- Encloses one side of a robot's tower. Inside it a mast carries arms up and down by 600 mm. Indoors, white, 20 a year; no load but hands and knocks.
- Datum: x rearward from the wheel axle, y outward from the midplane, z up from the floor.
- Mast: its outer faces are at y 90. The arms' beams cross in front of the cover, with their rear face at x -75.7. A switch lead rides behind each beam and reaches y 105.
- Frame posts: outer face y 120, x 61 to 196, top at z 1150. The lift's head stands at z 1270 at rest.
- Lower cover: seam at z 479 at x -70, rising 9 degrees rearward. There the body spans x -76 to 358 and reaches y 175.
- Rear panel: its edge is at y 107, starts near x 343 at z 546, and leans forward 6.7 degrees.
- Level ribs are bonded inside at z 600 and 1150.
- Height limit: 1600.

The front must stay open for the mast, and the back closes with a separate panel. This piece therefore covers only what lies beyond y 108: the side and both corners. That leaves 18 mm to the mast and a 1 mm joint to the rear panel. The switch leads pass only 3 mm from the front edge: tape them to the beams, so that they cannot catch on it.

It is thermoformed from 5 mm ABS over a simple mould, trimmed on the router and painted. The draw stretches the sheet's area about 1.5 times, which leaves about 3.3 mm on average for the 3 mm drawn, and less in the returns; a 3 mm sheet would leave only 2. Both corners turn toward the midplane, so the sheet lifts off the mould sideways, and they stiffen a wall almost 0.9 m high.

The front return is upright, 5.5 mm behind the arms' beams. Because it does not lean, that gap stays the same over the whole 600 mm of travel. The rear corner leans with the panel, so the two lie flush.

The bottom edge follows the seam with a 1 mm gap, which hides small trimming errors. The top edge slopes from about z 1317 in front to 1417 behind, above the lift's head at rest.

The part in build123d (millimetres):

```python
"""Right tower side. Here x is 80 less than in the brief: the wheel axle is at x -80."""

import math
from functools import cache
from build123d import *

SHELF = (0, 1, 0)
CUT = Mode.SUBTRACT
WALL = 3
SKIN_TOP, SKIN_BOTTOM = 1470, 130
SKIN = [
    ((-158, -29), (-158, -29, 380), (-240, -29, 334), (-242, -29), (0, 0)),
    ((-148, 146), (-148, 148, 384), (-221, 159, 331), (-219, 161), (26, 14)),
    ((-90, 163), (-82, 167, 386), (-103, 252, 343), (-100, 243), (60, 22)),
    ((10, 172), (72, 177, 384), (79, 219, 338), (58, 226), (90, 22)),
    ((60, 166), (142, 170, 394), (137, 201, 377), (105, 212), (60, 22)),
    ((149, 145), (276, 145, 394), (284, 177, 376), (194, 182), (14, 16)),
    ((173, -29), (300, -29, 394), (321, -29, 376), (242, -29), (0, 0)),
]
NECK_BLEND, CREASE_BLEND = 12, 9
SEAM_FRONT, SEAM_ANGLE, SEAM_GAP = (-150, 479), 9, 1
RIM = [(-200, 1301), (152, 1417)]  # (x, z) of the sloping top edge
SLOT = 216


def seam_z(x):
    return SEAM_FRONT[1] + (x - SEAM_FRONT[0]) * math.tan(math.radians(SEAM_ANGLE))


def outline(points, plane=Plane.XY):
    """A sketch through corners (u, v) or (u, v, radius)."""
    if sum(a[0] * b[1] - b[0] * a[1] for a, b in zip(points, [*points[1:], points[0]])) < 0:
        points = points[::-1]
    face = Face(Wire.make_polygon([p[:2] for p in points]))
    for u, v, radius in (p for p in points if len(p) > 2 and p[2]):
        face = face.fillet_2d(radius, [min(face.vertices(), key=lambda c: math.hypot(c.X - u, c.Y - v))])
    return plane * face


def across_y(y):
    """The (x, z) plane at that y; it extrudes toward -y."""
    return Plane.XZ.offset(-y)


def blended(row, backs):
    """The control points of a row of corners, each rounded from so far back."""
    points = [row[0]]
    for a, p, b, back in zip(row, row[1:], row[2:], backs):
        before, after = (p + (q - p).normalized() * min(back, 0.45 * (q - p).length) for q in (a, b))
        points += [before, p, after]
    return [*points, row[-1]]


def spans(count):
    """Which control points make each straight and each blend."""
    return [s for i in range(1, count - 1, 3) for s in ([i - 1, i], [i, i + 1, i + 2])] + [[count - 2, count - 1]]


@cache
def skin(depth=0):
    """Half of the body as one solid: facets with blended creases, sunk by depth."""
    stations = [[Vector(*top, SKIN_TOP), Vector(neck), Vector(crease), Vector(*hem, SKIN_BOTTOM)] for top, neck, crease, hem, _ in SKIN]
    rings = [blended([s[k] for s in stations], [row[4][k > 1] for row in SKIN[1:-1]]) for k in range(4)]
    net = [blended(column, (NECK_BLEND, CREASE_BLEND)) for column in zip(*rings)]
    n, m = len(net), len(net[0])

    def inward(i, j):
        along = [net[b][j] - net[a][j] for a, b in ((i - 1, i), (i, i + 1)) if a >= 0 and b < n]
        down = [net[i][b] - net[i][a] for a, b in ((j - 1, j), (j, j + 1)) if a >= 0 and b < m]
        normals = [v.cross(u).normalized() for u in along for v in down]
        mean = sum(normals, Vector())
        mean = Vector(mean.X, mean.Y * (0 < i < n - 1), mean.Z * (0 < j < m - 1))
        return mean * (len(normals) / sum(mean.dot(k) for k in normals))

    points = [[net[i][j] + inward(i, j) * depth for j in range(m)] for i in range(n)]
    faces = [Face.make_bezier_surface([[points[i][j] for j in v] for i in u]) for u in spans(n) for v in spans(m)]
    chords = [Edge.make_line(points[0][j], points[-1][j]) for j in (0, -1)]
    faces += [Face(Wire([chords[j], *(Edge.make_bezier(*(points[i][j] for i in u)) for u in spans(n))])) for j in (0, -1)]
    faces.append(Face(Wire([*chords, *(Edge.make_bezier(*(points[i][j] for j in v)) for i in (0, -1) for v in spans(m))])))
    return Solid(Shell(faces)).fix()


def shell_within(side_view, from_y):
    with BuildPart() as shell:
        add(skin())
        add(skin(WALL), mode=CUT)
        extrude(outline(side_view, across_y(from_y)), 300, dir=SHELF, mode=Mode.INTERSECT)
    return shell.part


@cache
def make_right_tower_side():
    return shell_within([*RIM, (350, RIM[1][1]), (350, seam_z(350) + SEAM_GAP), (RIM[0][0], seam_z(RIM[0][0]) + SEAM_GAP)], SLOT / 2)


result = make_right_tower_side()
```
